This fitting joins a drone arm's 50 mm tube to its hinge bracket outdoors, and carries 540 N of lift from x = 735 mm; 4,000 are needed a year. With x outward on the tube's axis, y toward the folding side and z up, the tube and its leads start at x = 25, the tube's cross hole for an M5 bolt is at x = 46 and rises 3° toward the folding side, which leans the motor for yaw, the bracket's end face is at x = 21, and an upright 10 mm pin stands at x = 6, y = 46 between lugs at z = 35 and −45, in bushes with 14 mm shanks and flanges 8.9 mm high. The latch pulls a striker with a 10 mm shank at x = −39.5, y = 11.9, seated at z = −11; after 127° of folding the arm must stop on the bracket's upper edge (y = 46, z = 34 to 38) and be propped by a prong ending at x = −8, y = 26 to 32.

Tube, hinge, latch and two stops meet in one piece under changing load, so it is forged in 6061-T6 and machined only where it fits something. The dies part through the tube's axis. In sharp inner corners the metal would lap and cracks could start, so those where flange, collar, knuckle, finger and tail join get fillets of 3 mm. The model has the one round the collar's root, which carries the arm's bending; it shows the others sharp, and a general note on the forging's drawing has the die maker cut them.

The collar is bored to 50.4 mm from x = 25 to 68, which leaves a 0.2 mm bond line round the tube; an M5 bolt crosses both. At the collar's root, about 71 mm across, 540 × 704 mm = 380 N m acts on 26,900 mm³: 14 MPa. A 44 mm hole behind the tube passes the leads. Its mouth is rounded by 2 mm into a shallow flare, because the live leads bend and slide over it at each fold, and a sharp edge would wear through their insulation.

A pad is milled flat to meet the bracket's end. The knuckle is faced at 31 mm either side of its middle, so each 8.9 mm bush flange has 0.1 mm of play. A 12 mm thick tail holds the striker, with a set screw from its end. For the folded arm, a finger reaches 27 mm from the pin to the bracket's edge, and a tooth beside it meets the prong. Only 0.3 mm lies between tooth and prong, and a forging varies by about 0.5 mm: left as forged, some parts wouldn't let the prong pass, and the latch wouldn't shut. So both faces are forged with 1 mm of stock, and milled from the pin's bore to within 0.05 mm, which leaves about 0.2 mm for the cast bracket and prong.

The model, in build123d:

```python
"""Arm socket left: drawn as a right one and then mirrored, so that its folding side lies toward -y."""

import math
from functools import cache
from build123d import *

ARM_Z = 155
MOTOR_LEAN = 3  # about the arm, for yaw
DRAFT = 1
CLEAR = {3: 3.4, 4: 4.5, 5: 5.5, 6: 6.6, 8: 9}
FRAME_Z = 150
HINGE_Y = 46
HINGE_X, HINGE_LEAN, FOLD = {1: 0, -1: 6}, {1: 9, -1: 0}, {1: 140, -1: 127}  # by hand: a right arm folds first, and its lean lifts it over the left arm of that side, which folds level
MID = FRAME_Z - ARM_Z
BRACKET_END = 21
BUSH_D = 14
KNUCKLE_R, KNUCKLE_BACK, KNUCKLE_Z, KNUCKLE_SEAT, SPOT_D = 12, {1: 17, -1: 13.5}, (-38.5, 32), 31, 32
KNUCKLE_SLOPE = {1: 24, -1: 4}  # its upper half leans away from the cheek
FINGER_R, FINGER_T, FINGER_TOP, FINGER_LEAD = 27, 11, {1: 32, -1: 37}, {1: -2.8, -1: 1.2}  # meets the rim of the top cheek when the arm is folded
TOOTH_R, TOOTH_TIP, TOOTH_H, TOOTH_DRAFT, TOOTH_PLAY = 23, 8, 12, {1: 16, -1: 2}, 0.3  # the shut lever props a folded arm by this tooth
STOP_STOCK = 1  # on the working faces of finger and tooth, which are milled from the pin's bore to within 0.05
FLANGE_BACK, FLANGE_FRONT, FLANGE_Y, FLANGE_Z, STOP_PAD_Y = 22.5, 31, (-39, 44), (-48, 44), -8
COLLAR_R, COLLAR_END, COLLAR_END_R = 36, 68, 32
TAIL_TOP, TAIL_T, TAIL_R = -11, 12, 9.5
FORGE_DRAFT = 2
FORGE_FILLET, FRONT_DRAFT = 3, 5  # the fillet is drawn at the collar's root; the forging's drawing asks it of every other inner corner
TUBE_D = 50
TUBE_START = 25
SOCKET_WAY = 44
MOUTH_R, MOUTH_FLARE = 2, 30  # the leads slide over the mouth at each fold
GLUE_GAP = 0.4  # takes drawn tube to EN 754-7, and leaves a bond line of 0.2
ROOT_BOLT_X = 46
ROOT_BOLT_SEAT = 33.5
ROOT_BOLT_HEAD = 11.2
LEVER_AT = (-58, 33)
STRIKER_REACH = 28
STRIKER_ANGLE = -50
STRIKER_SHANK = 10
STRIKER_THROW = 0.6
PRONG_L = 50
PRONG_LEAN = 5


def sin(angle):
    return math.sin(math.radians(angle))


def cos(angle):
    return math.cos(math.radians(angle))


def tan(angle):
    return math.tan(math.radians(angle))


def polar(r, angle, centre=(0, 0)):
    return centre[0] + r * cos(angle), centre[1] + r * sin(angle)


def rectangle(x0, x1, y0, y1):
    return [(x0, y0), (x1, y0), (x1, y1), (x0, y1)]


def inset(points, by):
    """The polygon with each side moved inward."""
    ps = [Vector(p) for p in points]
    turn = math.copysign(1, sum(a.cross(b).Z for a, b in zip(ps, ps[1:] + ps[:1])))
    normals = [Vector(0, 0, turn).cross((b - a).normalized()) for a, b in zip(ps, ps[1:] + ps[:1])]
    moved = [p + (m + n) * (by / (1 + m.dot(n))) for p, m, n in zip(ps, normals[-1:] + normals, normals)]
    return [(p.X, p.Y) for p in moved]


def outline(points, radius=0, plane=Plane.XY):
    """A polygon on a plane, its corners rounded by one radius, or by one each."""
    ps, corners, edges = [Vector(p) for p in points], [], []
    radii = radius if isinstance(radius, (list, tuple)) else [radius] * len(ps)
    for before, p, after, r in zip(ps[-1:] + ps, ps, ps[1:] + ps[:1], radii):
        a, b = (before - p).normalized(), (after - p).normalized()
        half = a.get_angle(b) / 2
        corners.append((p + a * (r / tan(half)), p + (a + b).normalized() * (r / sin(half) - r), p + b * (r / tan(half))) if r else (p, p, p))
    for (start, middle, end), following, r in zip(corners, corners[1:] + corners[:1], radii):
        edges += [Edge.make_three_point_arc(start, middle, end)] if r else []
        edges.append(Edge.make_line(end, following[0]))
    return plane.location * Face(Wire(edges))


def stack(levels, radius=0, plane=Plane.XY):
    """A ruled loft through outlines, each given as (height, points); its flat sides are true planes."""
    loft = Solid.make_loft([outline(points, radius, plane.offset(z)).outer_wire() for z, points in levels], ruled=True)
    return Solid(Shell([Face(side.outer_wire()) if side.is_planar else side for side in loft.faces()]))


def tapered(points, z0, z1, radius=0, draft=DRAFT, plane=Plane.XY):
    """An extrusion from z0 that narrows toward z1."""
    return stack([(z0, points), (z1, inset(points, abs(z1 - z0) * tan(draft)))], radius, plane)


def parted(points, below, z, above, radius=0, draft=DRAFT):
    """An extrusion that narrows both ways from a parting at z."""
    return stack([(below, inset(points, (z - below) * tan(draft))), (z, points), (above, inset(points, (above - z) * tan(draft)))], radius)


def turned(profile, at=(0, 0, 0), radius=0):
    """A solid of revolution about z from (radius, z) points."""
    return Pos(*at) * Solid.revolve(outline(profile, radius, Plane.XZ), 360, Axis.Z)


def pin(d, z0, z1, at=(0, 0), draft=0):
    """A round from z0, where it is d across, to z1."""
    return turned([(0, z0), (d / 2, z0), (d / 2 - abs(z1 - z0) * tan(draft), z1), (0, z1)], (*at, 0))


def prism(points, plane, half, radius=0):
    """An outline extruded to both sides of its plane."""
    return Solid.extrude(outline(points, radius, plane.offset(-half)), plane.z_dir * 2 * half)


def block(x0, x1, y0, y1, z0, z1, radius=0):
    return Solid.extrude(outline(rectangle(x0, x1, y0, y1), radius, Plane.XY.offset(z0)), (0, 0, z1 - z0))


def cut(*solids):
    add(list(solids), mode=Mode.SUBTRACT)


HINGE = {hand: Pos(x, HINGE_Y, MID) * Rot(0, HINGE_LEAN[hand], 0) for hand, x in HINGE_X.items()}
STRIKER = polar(STRIKER_REACH, STRIKER_ANGLE, LEVER_AT)
TAIL_WAY = {hand: math.degrees(math.atan2(STRIKER[1] - HINGE_Y, STRIKER[0] - x)) for hand, x in HINGE_X.items()}
STRIKER_SEAT = {hand: Pos(*polar(-STRIKER_THROW, way, STRIKER), TAIL_TOP) * Rot(0, 0, way) for hand, way in TAIL_WAY.items()}
STRIKER_LOCK = {hand: seat * Pos(0, 0, -TAIL_T / 2) * Rot(0, 90, 0) for hand, seat in STRIKER_SEAT.items()}
ROOT_BOLT = Pos(ROOT_BOLT_X, 0, 0) * Rot(MOTOR_LEAN - 90, 0, 0)
FOLDED = {hand: Pos(x, HINGE_Y) * Rot(0, 0, -FOLD[hand]) for hand, x in HINGE_X.items()}  # finger and tooth are drawn as they stand when the arm is folded


def tooth_face(hand, y):
    """The x of the tooth's milled face at the parting, from the folded arm's hinge."""
    return LEVER_AT[0] + PRONG_L - HINGE_X[hand] + TOOTH_PLAY + MID * tan(TOOTH_DRAFT[hand]) + (y + HINGE_Y - LEVER_AT[1]) * tan(PRONG_LEAN)


def tail_plan(hand):
    """The striker's arm, from the knuckle inward."""
    way, root, tip = TAIL_WAY[hand], (HINGE_X[hand], HINGE_Y), polar(TAIL_R, TAIL_WAY[hand], STRIKER)
    return [polar(TAIL_R + 1.5, way - 90, root), polar(TAIL_R, way - 90, tip), polar(TAIL_R, way + 90, tip), polar(TAIL_R + 1.5, way + 90, root)]


@cache
def socket_forging(hand, stock=0.0):
    """Collar, flange, knuckle with its stop finger and its tooth, and the striker's arm; parted through the tube's axis."""
    x, (y0, y1), (z0, z1), (low, high), slope = HINGE_X[hand], FLANGE_Y, FLANGE_Z, KNUCKLE_Z, 1.5
    back, pad, lead = x - KNUCKLE_BACK[hand], BRACKET_END - 1.3 - stock, FINGER_LEAD[hand]
    knuckle = [(back, HINGE_Y - KNUCKLE_R), (x + 6, HINGE_Y - KNUCKLE_R), (FLANGE_BACK + 3, 24), (FLANGE_BACK + 3, HINGE_Y - 3), (x + KNUCKLE_R + 3, HINGE_Y + KNUCKLE_R), (back, HINGE_Y + KNUCKLE_R)]
    folded, end = FOLDED[hand], COLLAR_END + 1 + stock
    face = lambda y: tooth_face(hand, y) - STOP_STOCK
    with BuildPart() as socket:
        add(parted([(pad, y0), (end, y0), (end, y1), (FLANGE_BACK, y1), (FLANGE_BACK, STOP_PAD_Y), (pad, STOP_PAD_Y - 3)], z0, 0, z1, draft=slope))
        add(prism([(y0 - 1, z0 + 8), (y0 + 8, z0), (y1 - 8, z0), (y1 + 1, z0 + 8), (y1 + 1, z1 - 14), (y1 - 12, z1), (y0 + 12, z1), (y0 - 1, z1 - 12)], Plane.YZ, 80, 5), mode=Mode.INTERSECT)
        front = [(COLLAR_R + 30, FLANGE_FRONT - 30 * tan(FRONT_DRAFT)), (COLLAR_R - 0.3, FLANGE_FRONT), (COLLAR_END_R - 0.3, COLLAR_END + 3)]  # flange, fillet and collar
        add(Rot(0, 90, 0) * turned([(0, 0), (COLLAR_R + 30, 0), *front, (0, COLLAR_END + 3)], radius=[0, 0, 0, FORGE_FILLET, 0, 0]), mode=Mode.INTERSECT)
        add(parted(knuckle, low, 0, high, [10, 0, 0, 0, 0, 10], FORGE_DRAFT))
        cut(prism([(back - 1, 0), (back - 1 + high * tan(KNUCKLE_SLOPE[hand]), high), (back - 1, high)], Plane.XZ, 80))
        add(folded * parted([(-6, -lead - STOP_STOCK), (-FINGER_R, -lead - STOP_STOCK), (-FINGER_R, FINGER_T - lead), (-6, FINGER_T + 3 - lead)], low + 2, 0, FINGER_TOP[hand], [0, 2, 2, 0], FORGE_DRAFT))
        add(folded * tapered([(face(0), 0), (face(-TOOTH_R), -TOOTH_R), (face(-TOOTH_R) + TOOTH_TIP + STOP_STOCK, -TOOTH_R), (KNUCKLE_R, -KNUCKLE_R / 2), (KNUCKLE_R / 2, 0)], 0, -TOOTH_H, draft=TOOTH_DRAFT[hand]))
        add(tapered(tail_plan(hand), TAIL_TOP, TAIL_TOP - TAIL_T, [0, TAIL_R - 2, TAIL_R - 2, 0], 3))
        add(tapered(tail_plan(hand), TAIL_TOP, 0, draft=1.2) & tapered(inset(knuckle, -0.8), TAIL_TOP, 0, [10.5, 0, 0, 0, 0, 10.5], 3))
    return socket.part


@cache
def arm_socket(hand):
    """Either hand's socket, drawn as a right one."""
    hinge, bore, way = HINGE[hand], (TUBE_D + GLUE_GAP) / 2, SOCKET_WAY / 2
    mouth = [(0, TUBE_START - 4.5), (way + 3 / tan(MOUTH_FLARE), TUBE_START - 4.5), (way, TUBE_START - 1.5), (way, TUBE_START)]
    beside_tooth = [(-FINGER_R, -TOOTH_R - 2), (tooth_face(hand, -TOOTH_R - 2), -TOOTH_R - 2), (tooth_face(hand, -7), -7), (-FINGER_R, -7)]
    with BuildPart() as socket:
        add(socket_forging(hand))
        split(bisect_by=Plane.YZ.offset(COLLAR_END), keep=Keep.BOTTOM)
        cut(block(BRACKET_END - 5, BRACKET_END, -60, STOP_PAD_Y, -60, 60))
        cut(Rot(0, 90, 0) * turned([*mouth, (bore, TUBE_START), (bore, COLLAR_END - 1), (bore + 1, COLLAR_END), (0, COLLAR_END)], radius=[0, 0, MOUTH_R, 0, 0, 0, 0, 0]))
        cut(hinge * pin(BUSH_D, -45, 45), *[hinge * pin(SPOT_D, s * KNUCKLE_SEAT, s * 45) for s in (-1, 1)])
        # The stops are milled at the forging's own slopes: the finger where it meets the bracket's edge, the tooth where it meets the prong
        cut(FOLDED[hand] * stack([(z, rectangle(-FINGER_R - 1, -10, -6, z * tan(FORGE_DRAFT) - FINGER_LEAD[hand])) for z in (MID + KNUCKLE_SEAT + 1, 40)]))
        cut(FOLDED[hand] * stack([(z, inset(beside_tooth, z * tan(TOOTH_DRAFT[hand]))) for z in (-TOOTH_H - 1, 1)], [0, 0, 4, 0]))
        cut(STRIKER_SEAT[hand] * pin(STRIKER_SHANK, -TAIL_T, 0), STRIKER_LOCK[hand] * pin(4, 0, TAIL_R + 2))
        cut(ROOT_BOLT * pin(5, -40, 0), ROOT_BOLT * pin(CLEAR[5], 0, 40), ROOT_BOLT * pin(ROOT_BOLT_HEAD + 6, ROOT_BOLT_SEAT + 3, ROOT_BOLT_SEAT - 4, draft=45))
    return socket.part


piece = arm_socket(-1)
about = Plane.XZ

with BuildPart() as other:
    add(piece)
    mirror(about=about, mode=Mode.REPLACE)

result = other.part
```
